Wire must not touch the sharp end of a stator tooth. This part goes on both ends of all twelve teeth: 1.2 million a year. Heights count from the stack's end, radii from the motor's axis.

- The tooth is 4.4 mm wide, its slot floor at 25. A 0.25 film on each flank stands 1.3 high.
- The stack offers two holes of 1.4 mm, 1.5 deep, at 19.9 and 25.1.
- The coil lies between 17.3 and 24.5. Its head is 1.9 thick at the inner end and 3.7 at the outer.
- At the rear, a ring-shaped circuit board rests at height 5.8. Two 0.5 mm square pins, 6 long, rise through it at 25.3, ±2 across; the coil's ends are wrapped twice round them under the board.
- Stay between radii 15.5 and 26.6.

Winding pulls hard, soldering follows, and everything is then potted.

Small, insulating and needed in large numbers: I mould it in flame-retardant PBT with 30% glass, which stands up to winding pull and brief soldering. One shape serves both ends; the front ones simply get no pins.

A foot 1.3 mm high fits between the films. Above it, the bed widens to 4.9 mm, level with the films' outsides, and carries the wire at 1.9 mm over round edges of 0.6.

The cheeks follow the coil. The inner one is 4.1 mm high against a head that reaches 3.8; the outer is 5.8 against 5.6. The outer cheek's shoulders therefore also seat the board.

Between those shoulders a deck at 4.4 leaves 1.4 mm for the wrapped turns. It also leaves the top 1.2 mm of the coil's head without a wall there: those turns span the 6.2 mm from shoulder to shoulder, held by their own tension until they are potted. Its round holes are 0.64 mm, so only the square pins' corners bite. Two tapered pegs, 1.2 long, locate the cap in the stack. The mould parts under the cheeks. With straight walls, up to 4.5 mm high, the cheeks would grip the steel between them, so their walls lean half a degree, the shoulders' too. That comes off the cheeks' own thickness, at most 0.04 mm a face, and the coil keeps its full room. The foot, only 1.3 mm deep, stays straight, which helps to keep the cap on the ejectors' side.

CAD program (FreeCAD, mm):

```python
"""End cap. Stands on a tooth's end, between the liners: a bed for the wire between two cheeks. The outer cheek holds the terminal pins, and its shoulders seat the connection ring."""

import FreeCAD as App
import Part
from FreeCAD import Vector
from math import cos, radians, sin, sqrt, tan

TOOTH_W, SHOE_W, SHOE_TIP_X, SHOE_X, SLOT_X, SLOT_CORNER = 4.4, 6.8, 15.8, 17, 25, 0.5
PEG_XS = (19.9, 25.1)
PEG_D = 1.3
PEG_L = 1.2
BED_T, BED_EDGE, CAP_FOOT_W, CHEEK_R, CHEEK_BORE_R = 1.9, 0.6, 9.6, 26.2, 15.7
INNER_CHEEK_W, INNER_CHEEK_H, OUTER_CHEEK_W, OUTER_CHEEK_H, DECK_W, DECK_H = 7.8, 4.1, 12.4, 5.8, 6.2, 4.4
TERMINAL_X = 25.3
TERMINAL_Y = 2
TERMINAL_SEAT = 0.64
TERMINAL_DEPTH = 2.8
LINER_T = 0.25
LINER_OVER = 1.3
COIL_XS = (17.3, 24.5)
CHEEK_DRAFT = 0.5  # degrees, off the cheeks' own thickness
BED_LAP = 0.2  # the bed runs into the leaning cheeks, so that no slit opens at its ends
Z = Vector(0, 0, 1)


def drafted_box(x1, x2, width, start, end, angle):
    """A box from z = start up to z = end, centred on y = 0; a positive angle narrows it on the way."""
    d = (end - start) * tan(radians(angle))
    w = width / 2
    wedge = Part.makeWedge(x1, start, -w, -w + d, x1 + d, x2, end, w, w - d, x2 - d)
    return wedge.rotated(Vector(), Vector(1, 0, 0), 90)  # a wedge tapers along y


def drafted_round(r, start, end, angle):
    """A cone from z = start up to z = end, with its seam on -x, away from the cheeks."""
    h = end - start
    cone = Part.makeCone(r, r - h * tan(radians(angle)), h, Vector(0, 0, start))
    return cone.rotated(Vector(), Z, 180)


PEGS = [(x, 0) for x in PEG_XS]
TERMINALS = [(TERMINAL_X, -TERMINAL_Y), (TERMINAL_X, TERMINAL_Y)]


def cheeks():
    """An end cap's inner and outer cheek."""
    inner = drafted_box(0, COIL_XS[0], INNER_CHEEK_W, LINER_OVER, INNER_CHEEK_H, CHEEK_DRAFT)
    inner = inner.cut(drafted_round(CHEEK_BORE_R, LINER_OVER, INNER_CHEEK_H, -CHEEK_DRAFT))
    outer = drafted_box(COIL_XS[1], COIL_XS[1] + CHEEK_R, OUTER_CHEEK_W, LINER_OVER, OUTER_CHEEK_H, CHEEK_DRAFT)
    outer = outer.common(drafted_round(CHEEK_R, LINER_OVER, OUTER_CHEEK_H, CHEEK_DRAFT))
    return inner, outer


def cap_foot():
    """The end of the tooth, from the shoe out to the cheek's round."""
    tip = sqrt(CHEEK_BORE_R**2 - (SHOE_W / 2) ** 2)
    rim = sqrt(CHEEK_R**2 - (CAP_FOOT_W / 2) ** 2)
    side = [
        (tip, SHOE_W / 2),
        (SHOE_TIP_X, SHOE_W / 2),
        (SHOE_X, TOOTH_W / 2),
        (SLOT_X, TOOTH_W / 2),
        (SLOT_X, CAP_FOOT_W / 2),
        (rim, CAP_FOOT_W / 2),
    ]
    left = [Vector(x, y, 0) for x, y in side]
    right = [Vector(x, -y, 0) for x, y in side]
    edges = Part.makePolygon(left).Edges
    edges.append(Part.Arc(left[-1], Vector(CHEEK_R, 0, 0), right[-1]).toShape())
    edges += Part.makePolygon(right[::-1]).Edges
    edges.append(Part.Arc(right[0], Vector(CHEEK_BORE_R, 0, 0), left[0]).toShape())
    foot = Part.Face(Part.Wire(edges)).extrude(Vector(0, 0, LINER_OVER))
    corners = [
        e for e in foot.Edges
        if abs(e.CenterOfMass.z - LINER_OVER / 2) < 1e-6 and abs(abs(e.CenterOfMass.y) - TOOTH_W / 2) < 1e-6
    ]
    return foot.makeFillet(SLOT_CORNER, corners)


def wire_bed():
    """The bed on the foot, with its long edges rounded for the wire."""
    x = COIL_XS[0] - BED_LAP
    w = TOOTH_W / 2 + LINER_T
    flat = w - BED_EDGE
    low = BED_T - BED_EDGE
    mid_y = flat + BED_EDGE * cos(radians(45))
    mid_z = low + BED_EDGE * sin(radians(45))
    a, b = Vector(x, -w, low), Vector(x, -flat, BED_T)
    c, d = Vector(x, flat, BED_T), Vector(x, w, low)
    profile = Part.Wire([
        Part.Arc(a, Vector(x, -mid_y, mid_z), b).toShape(),
        Part.LineSegment(b, c).toShape(),
        Part.Arc(c, Vector(x, mid_y, mid_z), d).toShape(),
        Part.LineSegment(d, a).toShape(),
    ])
    return Part.Face(profile).extrude(Vector(COIL_XS[1] - COIL_XS[0] + 2 * BED_LAP, 0, 0))


cap = cap_foot().multiFuse([wire_bed(), *cheeks()]).removeSplitter()

deck = drafted_box(TERMINAL_X - DECK_W / 2, TERMINAL_X + DECK_W / 2, DECK_W, DECK_H, OUTER_CHEEK_H + 1, -CHEEK_DRAFT)
cap = cap.cut(deck)
for x, y in TERMINALS:
    cap = cap.cut(Part.makeCylinder(TERMINAL_SEAT / 2, TERMINAL_DEPTH, Vector(x, y, DECK_H - TERMINAL_DEPTH)))

pegs = [Part.makeCone(PEG_D / 2 - 0.1, PEG_D / 2, PEG_L, Vector(x, y, -PEG_L)) for x, y in PEGS]
result = cap.multiFuse(pegs).removeSplitter()
Part.show(result)
```
